- Joins an air fitting to a soft rubber finger and is the lower jaw that clamps the finger module to a slotted plate. Datum: plate underside, module centre; X along the slot.
- Plate: 5 mm thick, slot 24 mm wide. The module must not swivel when slackened.
- Cap above: top at Z +10, groove 12.1 mm long in X and 2 mm deep in its neck. M3 × 10 screws at Y ±10 reach Z -3.8.
- Fitting: M5 thread 3.5 mm long, body 8 mm across, 14.7 mm high. Its top is pressed in by 1 mm to free the tube.
- Housing below, 16 × 22 mm: oval pocket of two 7 mm radii 2.8 mm apart in Y, 6.5 mm deep; M2 threads at X ±5.5, Y ±8.5.
- Finger: a 4 mm high collar lies in the pocket. Its oval mouth has 4 mm radii, and its neck is 1.8 mm thick in a rigid throat below.
- Air from -0.6 to +1 bar; clamp force 2.7 kN. 1,200 a year.

Sealing, clamping and guiding meet in this block, so one piece of 6061-T6 is milled from both sides and needs no joints of its own.

The body is 18 × 29 × 5.5 mm and overlaps the slot by 2.5 mm a side. The M3 screws get 3.8 mm of thread. A key on top, 12 × 23.85 × 2 mm, stands in the slot and in the cap's groove and keeps a slack module square.

Below, a 2.8 mm plug fills the pocket down to the collar and presses it by 0.3 mm. A 10 mm nozzle with a 3° taper then enters the finger's mouth and squeezes the neck by 0.35 mm, about 20% of its wall, so no separate seal is needed.

The fitting sits in a well 10 mm across and 5 mm deep, through the key and 3 mm into the body. Its top then reaches Z +11.7, 1.7 mm above the cap, where a finger can press it. M2 heads sink into 2.3 mm counterbores, clear of the plate and cap. Threads are plugged for the black anodising.

The model, in build123d:

```python
"""Air head. The origin is the middle of the body's underside, 5.5 mm below the plate's underside."""

import math
from build123d import *

EDGE = 0.3  # usual edge break and lead-in
CLEAR = {2: 2.4, 3: 3.4, 4: 4.5, 5: 5.5, 6: 6.6}  # clearance holes by thread
PITCH = {2: 0.4, 3: 0.5, 4: 0.7, 5: 0.8}  # coarse pitches by thread
PILOT_PLAY = 0.05  # comes off a turned pilot's diameter, and off each side of a milled one
SLOT_W = 24
SLIDER_L = 18  # along the slot
SLIDER_W = 29
CLAMP_THREAD = 3
CLAMP_Y = 10
OVAL = 2.8
POCKET_R = 7
POCKET_DEPTH = 6.5  # down to the ledge
HOUSING_THREAD = 2
HOUSING_SCREWS = [(sx * 5.5, sy * 8.5) for sx, sy in ((1, 1), (-1, 1), (-1, -1), (1, -1))]
HEAD_T = 5.5
HEAD_R = 2.5
PLUG_R = POCKET_R - PILOT_PLAY
NOZZLE_H = 10
NOZZLE_TAPER = 3  # degrees
KEY_L = 12  # a key on top stands in the plate's slot and in a groove of the cap: it keeps a slackened module square
KEY_W = SLOT_W - 0.15
KEY_H = 2
KEY_R = 0.5
KEY_NOTCH = 4.2  # round each clamp screw
HEAD_SCREW_BORE = 4.3
HEAD_SCREW_DEPTH = 2.3
PORT_BORE = 10
PORT_DEPTH = 3  # the fitting's release collar stands clear of the cap by more than its stroke
PORT_THREAD = 5
PORT_THREAD_L = 6
MOUTH_R = 4
NECK_SQUEEZE = 0.35  # the seal: 20% of the neck's wall, between nozzle and throat
COLLAR_T = 4  # higher than it is wide, and backed by the nozzle, so that it cannot roll off the ledge when wet
COLLAR_SQUEEZE = 0.3  # the plug clamps its crest on the ledge
PLUG_H = POCKET_DEPTH - COLLAR_T + COLLAR_SQUEEZE
NOZZLE_R = MOUTH_R + NECK_SQUEEZE + (POCKET_DEPTH - PLUG_H) * math.tan(math.radians(NOZZLE_TAPER))
CLAMP_SPOTS = [(0, CLAMP_Y), (0, -CLAMP_Y)]


def tap_drill(thread):
    return round(thread - PITCH[thread], 2)


def turned(profile):
    """A solid of revolution about z from (radius, z) corners."""
    with BuildPart() as solid:
        with BuildSketch(Plane.XZ):
            Polygon(*profile, align=None)
        revolve(axis=Axis.Z)
    return solid.part


def lead_in(d):
    """The chamfer of a hole's mouth, down from z = 0."""
    return turned([(0, 0), (d / 2 + EDGE, 0), (d / 2 - EDGE, -2 * EDGE), (0, -2 * EDGE)])


def oval(radius):
    with BuildSketch() as sketch:
        SlotCenterToCenter(OVAL, 2 * radius, rotation=90)
    return sketch.sketch


def tapered_oval(radius, start, end, angle):
    """An oval of that radius at the height start, which narrows by the angle toward the height end."""
    with BuildPart() as solid:
        extrude(Plane.XY.offset(start) * oval(radius), amount=end - start, taper=angle)
    return solid.part


def screw_notches(width):
    """The ways of the clamp screws open out of the cap's neck and the air head's key."""
    with BuildSketch() as notches:
        with Locations(*[(x, y + math.copysign(SLIDER_W / 2, y)) for x, y in CLAMP_SPOTS]):
            SlotCenterToCenter(SLIDER_W, width, rotation=90)
    return notches.sketch


def key_outline():
    with BuildSketch() as key:
        RectangleRounded(KEY_L, KEY_W, KEY_R)
    return key.sketch


top = HEAD_T + KEY_H
with BuildPart() as head:
    with BuildSketch():
        RectangleRounded(SLIDER_L, SLIDER_W, HEAD_R)
    extrude(amount=HEAD_T)
    chamfer(head.faces().filter_by(Plane.XY).edges(), EDGE)
    extrude(Plane.XY.offset(HEAD_T) * key_outline(), amount=KEY_H)
    chamfer(head.faces().sort_by(Axis.Z)[-1].edges(), EDGE)
    extrude(oval(PLUG_R), amount=-PLUG_H)
    chamfer(head.faces().sort_by(Axis.Z)[0].edges(), EDGE)
    add(tapered_oval(NOZZLE_R, -PLUG_H, -PLUG_H - NOZZLE_H, NOZZLE_TAPER))
    chamfer(head.faces().sort_by(Axis.Z)[0].edges(), EDGE)
    with Locations((0, 0, top)):
        CounterBoreHole(tap_drill(PORT_THREAD) / 2, PORT_BORE / 2, KEY_H + PORT_DEPTH)
        Hole(PORT_THREAD / 2, KEY_H + PORT_DEPTH + PORT_THREAD_L)
        add(lead_in(PORT_BORE), mode=Mode.SUBTRACT)
    extrude(Plane.XY.offset(HEAD_T) * screw_notches(KEY_NOTCH), amount=KEY_H, mode=Mode.SUBTRACT)
    with Locations(*[(x, y, top) for x, y in CLAMP_SPOTS]):
        Hole(CLAMP_THREAD / 2)
    with Locations(*[(x, y, top) for x, y in HOUSING_SCREWS]):
        CounterBoreHole(CLEAR[HOUSING_THREAD] / 2, HEAD_SCREW_BORE / 2, KEY_H + HEAD_SCREW_DEPTH)

result = head.part
```
